A domed plastic cover closes the cable side of a robot's shoulder. Its rim lands on a flat steel plate, and this part seals the joint against coolant splash and oil mist.

Datum: the shoulder axis, Y up.

- Outline of the joint: a circle of radius 86 mm at the origin and one of 58 mm at (0, −94), joined by tangents. The cover tapers, so its rim, 3 mm wide, starts about 0.6 mm inside this line. Its lower end is cut flat at Y −150.4.
- The cover is held by only two M4 screws, at (±30, −54), and by three hooks at the top. The hooks reach out to Y 79.5.
- A steel spacer, 8 mm across and 1 mm thick, sits at each screw and sets the gap. It must stay in place while the cover is off.
- The rim may bow a little between its fixings, and the seal must follow.
- The cover is opened for service and closed again on the same seal.
- 1,500 a year.

With so few fixings the seal must be soft, or it will lift the rim. Foam of about 50 kPa does that. It is die cut from 1.6 mm sheet, and the 1 mm spacers squeeze it by 0.6 / 1.6 = 37.5 %, so some squeeze remains where the cover bows.

The band is 3.9 mm wide. It starts 0.6 mm inside the outline, about flush with the cover's rim, and ends 4.5 mm inside. At the lower end the band is cut flat at Y −150.4, as the cover is: a round end would reach Y −151.4, and 1 mm of foam would stand out there over some 21 mm. The band is still 2.9 mm wide at the flat. At the top its inner edge is at 81.5 mm, 2 mm clear of the hooks. Only the foam under the 3 mm wide rim is squeezed. Round a rim of about 645 mm the band pushes back with 645 × 3 × 0.05 = 97 N, a small load for two screws and three hooks.

The screws stand some 41 mm in from the rim. An ear 12 mm wide runs from the band to each, with an 8 mm hole that holds the spacer. Gasket and spacers thus stay together when the cover is off. The gasket is glued to the steel plate, which stands upright, so that both stay in place on it.

CAD program (CadQuery, mm):

```python
"""Shoulder gasket."""

import math
import cadquery as cq

SHIM_D = 8
RIM_GASKET = 1.6  # soft foam of 50 kPa; it stays squeezed by over a quarter where a cover bows between its screws and hooks
GASKET_BAND, GASKET_EAR = 4.5, 6  # under a cover's rim, and round its screws


DOME_R = 86
DOME_TIP = (-94, 58)  # centre and radius of the lower end
DOME_SCREWS = [(-30, -54), (30, -54)]
DOME_FLAT = -150.4  # the cover's lower end is cut flat here

RIM_INSET = 0.6
LEAN = math.asin((DOME_R - DOME_TIP[1]) / -DOME_TIP[0])  # the straight flanks face this far below the horizontal
COS, SIN = math.cos(LEAN), math.sin(LEAN)


def band(inset):
    """The plate inside a band of arcs and tangents."""
    top, v, tip = DOME_R - inset, DOME_TIP[0], DOME_TIP[1] - inset
    return (
        cq.Workplane("XY")
        .moveTo(top * COS, -top * SIN)
        .threePointArc((0, top), (-top * COS, -top * SIN))
        .lineTo(-tip * COS, v - tip * SIN)
        .threePointArc((0, v - tip), (tip * COS, v - tip * SIN))
        .close()
        .extrude(RIM_GASKET)
    )


def ear(u, v):
    """A strip from round a screw straight out to the nearest point of the rim."""
    side = math.copysign(1, u)
    reach = DOME_R - RIM_INSET - (abs(u) * COS - v * SIN)
    return (
        cq.Workplane("XY")
        .center(u + side * COS * reach / 2, v - SIN * reach / 2)
        .slot2D(reach + 2 * GASKET_EAR, 2 * GASKET_EAR, -side * math.degrees(LEAN))
        .extrude(RIM_GASKET)
    )


outline = band(RIM_INSET)
window = band(GASKET_BAND)

gasket = outline.cut(window)
for u, v in DOME_SCREWS:
    gasket = gasket.union(ear(u, v).intersect(outline))

# no foam stands out below the cover
below = cq.Workplane("XY", origin=(0, DOME_FLAT - 5, 0)).box(2 * DOME_R, 5, RIM_GASKET, centered=(True, False, False))
holes = cq.Workplane("XY").pushPoints(DOME_SCREWS).circle(SHIM_D / 2).extrude(RIM_GASKET)

result = gasket.cut(below).cut(holes)
```
